- The upright pivot of a mower's front caster. It also drops when the nose is lifted, which a magnetic sensor notices.
- Datum: underside of the lower bush's flange; heights in mm.
- Bushes: plastic, 10 bore, from 0 to 10 and from 34 to 44. The stem turns endlessly in them and drops 5 when unloaded, no more.
- Fork below: a plastic boss with a bore of 9.9 right through, mouth at -3, open below at -19.4. It must never turn or pull off.
- Magnet: a disc 6 across and 3 thick, carried at the very top. A rubber cap's ceiling is at 56.7, the sensor just above it.
- Load at the roller's axle, 63 below the datum and 25 behind: 119 N backward from a stone, and 43 N up.
- Mud and water at the lower end.
- 40,000 a year.

Pin, collar and magnet pocket suit cold heading: two blows in stainless 304, with groove and knurl rolled, and hardly any scrap at 40,000 a year.

A collar of 16 mm, 3 thick, fills the gap between fork and lower bush and carries the nose's weight. Below it 16 mm of knurled shank, 10 across, is pressed into the fork's 9.9 bore. Above it the stem is 9.9, to run freely in the bushes.

The load bends it most just above the collar: 119 × 63 + 43 × 25 = 8.6 N m, or 90 MPa on 9.9 mm, which 304 takes easily.

A groove at 49, 8 across, holds a clip 5 mm above the upper bush, and that sets the drop. The groove lies beyond both bushes, where no bending reaches it. The top ends at 56, 0.7 under the cap, with a pocket 6.1 across and 3 deep for the magnet, glued in flush.

The part in FreeCAD (millimetres):

```python
"""Caster stem. z is the height above the ground; the brief's datum lies at z = 103."""

import FreeCAD as App
import Part
from FreeCAD import Vector

CASTER_DROP = 5
STEM_D, STEM_RUN, STEM_Z, STEM_COLLAR = 10, 9.9, (84, 159), (16, 100, 103)
SLEEVE_Z = (104, 146)
CLIP_Z = SLEEVE_Z[1] + 1 + CASTER_DROP


def turned(profile):
    """A body of revolution about z, from (radius, z) corners."""
    points = [Vector(r, 0, z) for r, z in profile]
    face = Part.Face(Part.makePolygon(points + points[:1]))
    return face.revolve(Vector(0, 0, 0), Vector(0, 0, 1), 360)


STEM_PROFILE = [(STEM_D / 2 - 0.5, STEM_Z[0]), (STEM_D / 2, STEM_Z[0] + 1), (STEM_D / 2, STEM_COLLAR[1]), (STEM_COLLAR[0] / 2, STEM_COLLAR[1]), (STEM_COLLAR[0] / 2, STEM_COLLAR[2]),
                (STEM_RUN / 2, STEM_COLLAR[2]), (STEM_RUN / 2, STEM_Z[1] - 0.5), (STEM_D / 2 - 0.5, STEM_Z[1])]
STEM_GROOVE, STEM_POCKET = (CLIP_Z, 1.1, 8), (6.1, 3)

z, width, d = STEM_GROOVE
stem = turned([(0, STEM_Z[0]), *STEM_PROFILE, (0, STEM_Z[1])])
groove = turned([(d / 2, z), (6, z), (6, z + width), (d / 2, z + width)])
pocket = Part.makeCylinder(STEM_POCKET[0] / 2, STEM_POCKET[1], Vector(0, 0, STEM_Z[1] - STEM_POCKET[1]))

result = stem.cut(groove).cut(pocket)
Part.show(result)
```
